Oxygen plasma burns in a tube above our sample chamber and flows down through a 28 mm hole in the aluminium lid. Only neutral gas should reach the samples: ions must be neutralised on an earthed surface first. Design what covers the hole from below. On the lid's underside there are M3 threads 21 mm to either side of the hole's axis. In the first millimetre below the lid, a lamp reflector leaves 27 mm free from that axis on one side; further down it leans nearer. The lid is bare and earthed. Pressure is below 100 Pa and the gas flow up to 20 sccm. No coating or trapped air is allowed in the vacuum. 60 a year.

I use a flat perforated disc of 1 mm 5052, cut by laser, tumbled and washed. It stays bare, so it is earthed wherever it lies on the lid. At 52 mm diameter it covers the screws at 21 mm radius and stays at least 1 mm short of the reflector.

The holes are 2.5 mm: one in the middle and rings of 6, 12 and 18 at radii of 4, 8 and 12 mm. The outermost reach 13.25 mm from the axis, so all 37 open into the 14 mm radius of the lid's hole. Together they pass 37 x 4.9 = 182 mm², about 30% of it. The rest is metal facing the plasma, with webs of 1.5 mm or more between holes.

Two 3.4 mm holes take M3 screws. These should be vented, since their threads in the lid are blind.

CAD program (OpenSCAD, mm):

```openscad
// Ion baffle.

$fn = 96;

CLEAR_3 = 3.4;
BAFFLE_D = 52;
BAFFLE_T = 1;
BAFFLE_SCREW = 21;
BAFFLE_HOLE = 2.5;
BAFFLE_PITCH = 4;

module polar(r, n) {
    for (i = [0 : n - 1])
        rotate(i * 360 / n) translate([r, 0]) children();
}

module baffle() {
    linear_extrude(BAFFLE_T)
        difference() {
            circle(d = BAFFLE_D, $fn = 192);
            circle(d = BAFFLE_HOLE);
            for (ring = [1 : 3])
                polar(BAFFLE_PITCH * ring, 6 * ring) circle(d = BAFFLE_HOLE);
            polar(BAFFLE_SCREW, 2) circle(d = CLEAR_3);
        }
}

baffle();
```
